Under a cargo drone's deck, copper bars carry the full battery current at up to 101 V in a ring-shaped tub that is open at the top. A lid must keep fingers, tools and dropped screws off them. Measured from the tub's axis, the rim's walls stand at 55 to 57.5 mm and 116.5 to 119 mm radius. Inside the ring, three bosses, 12 mm across, lie at 48.5 mm radius, 120° apart, for M5 screws. The highest live screw heads lie 5 mm below the rim, and the bare barrels of the battery leads' lugs, at 98 to 114 mm radius, only 1.8 mm. Above the rim there is 20 mm of height, but signal cables cross it, the lowest 6.5 mm above the rim. A hand may lean on the lid with 100 N during service. If a joint overheats, the lid must not feed a fire. One is fitted per aircraft, 40 a year.

The lid is an insulating ring that has to stay stiff over live metal. Flame-retardant polycarbonate suits it: it insulates, does not shatter under a dropped spanner and puts itself out.

The free span between the rim's walls is 59 mm. A 3 mm sheet under 100 N, taken as a strip as wide as the span, sags 100 × 59³ / (48 × 2,300 × 133) = 1.4 mm. That leaves more than 3 mm to the screw heads and at least 1.8 − 1.4 = 0.4 mm to the lugs' barrels. A 2 mm sheet would sag 4.7 mm, almost touch the heads and press on the barrels.

The outline follows the tub, from 55 to 119 mm radius, with the three bosses as small ears on the inside. Each ear has a 5.5 mm hole, so the tub's own screws hold the lid as well. With no bends or ribs, it is simply cut from flat sheet.

The part in CadQuery (millimetres):

```python
"""Busbar lid."""

import math
import cadquery as cq

CLEAR = {3: 3.4, 4: 4.5, 5: 5.5, 6: 6.6, 8: 9, 10: 11, 12: 13.5}
TUB_IN = 55
TUB_OUT = 119
TUB_SCREW_R = 48.5
TUB_BOSS = 12
TUB_LID_T = 3


def polar(r, angle):
    return r * math.cos(math.radians(angle)), r * math.sin(math.radians(angle))


TUB_SCREWS = [polar(TUB_SCREW_R, 90 + 120 * n) for n in range(3)]


def tub_plan():
    """The ring, with a boss inside it for each of the three screws."""
    return (
        cq.Sketch()
        .circle(TUB_OUT)
        .circle(TUB_IN, mode="s")
        .parray((TUB_SCREW_R + TUB_IN) / 2, 90, 360, len(TUB_SCREWS))
        .slot(TUB_IN - TUB_SCREW_R, TUB_BOSS)
        .reset()
        .clean()
        .push(TUB_SCREWS)
        .circle(CLEAR[5] / 2, mode="s")
        .reset()
    )


lid = cq.Workplane("XY").placeSketch(tub_plan()).extrude(TUB_LID_T)

result = lid
```
